- Front side member of the ramp inside a hutch; one per hutch, 5,000 a year.
- The ramp climbs at 42° from the grass to a floor whose underside is 380 mm up. The floor is a tray that slides over the ramp's head on the crossbars beside it, so the ramp itself may not touch it.
- Datum: the point where the string's lower edge meets the ground.
- The tread is a 9 mm sheet, 540 long. It enters the string's inner face by up to 7.5 mm, with its underside 4.5 mm above the string's lower edge, square to the slope. Cross-slats on it are 12 mm high.
- A crossbar, 18 thick, lies against the outer face at the head. Two 3.5 × 32 mm screws come through it, at 366 mm back and 358 up, and at 347 back and 341 up.
- An animal of 5 kg may stand to one side, so the string can carry all 50 N.
- The foot stands in wet grass.

Cut level at both ends, the string stands flat on the ground and keeps its head under the tray. At 560 mm along the slope, the head is 375 mm up and clears the tray by 5 mm.

It is stained spruce, 18 mm thick and 28 deep, sawn on the skew from strip. The tread's groove is 9.5 mm wide and 8 deep. The string rises 14.5 mm above the tread, so it also hides the ends of the slats.

Stain alone is not enough for the foot: spruce rots readily, and the sawn end draws water out of the wet grass. So that end is sealed with two coats of epoxy resin before the string is stained. Stain doesn't take on the resin, but the end lies flat on the ground, out of sight.

The load square to the slope is 50 × cos 42° = 37 N. Over about 500 mm, from the foot to the screws, that gives 4,600 N·mm, or about 2 MPa in the grooved section.

Two pilot holes, 25 mm apart, take the crossbar's screws. One screw would let the ramp swing when the hutch is lifted. The holes are 15 mm deep, so they stay blind, and they lie above the groove.

The part in OpenSCAD (millimetres):

```openscad
/* Front string, drawn before it is tilted: the datum is the origin, the lower edge runs along x with the head toward -x, and the outer face is toward -y. In the hutch it is turned up by 42 degrees about the datum. */

$fn = 96;

FLOOR = 380;
THICK = 18;
RELIEF = 1;
SLIP = 0.5;  // play of a board or sheet in its groove
GROOVE = 8;
FRAME_SCREW = [3.5, 32];
PILOT = [[2.5, 1.7], [3, 2], [3.5, 2.4]];
BOARD = 9;
RAMP_ANGLE = 42;
STRING = 28;
RAMP_LENGTH = 560;
TREAD_Z = 9;
// above a string's lower edge, and under the tray; two, so that it can't swing
RAMP_SCREW_Z = 21;
RAMP_SCREW_DROPS = [22, 39];
RAMP_SCREW_X = [for (drop = RAMP_SCREW_DROPS) (RAMP_SCREW_Z * cos(RAMP_ANGLE) - FLOOR + drop) / sin(RAMP_ANGLE)];
eps = 0.01;

// Pilot holes, along +y, for screws that have already passed through so much.
module pilots(points, screw, through) {
    for (p = points)
        translate([p[0], -eps, p[1]])
            rotate([-90, 0, 0])
                cylinder(d = lookup(screw[0], PILOT), h = screw[1] - through + RELIEF + eps);
}

module groove() {
    translate([0, THICK / 2, TREAD_Z + SLIP / 2])
        cube([2 * RAMP_LENGTH, 2 * GROOVE, BOARD + SLIP], center = true);
}

// The sawn end at the foot, from the origin up, gets two coats of epoxy resin before the stain
skew = STRING / tan(RAMP_ANGLE);

difference() {
    rotate([90, 0, 0])
        linear_extrude(height = THICK, center = true)
            polygon([[-RAMP_LENGTH, 0], [0, 0], [skew, STRING], [skew - RAMP_LENGTH, STRING]]);
    groove();
    translate([0, -THICK / 2, 0])
        pilots([for (x = RAMP_SCREW_X) [x, RAMP_SCREW_Z]], FRAME_SCREW, THICK);
}
```
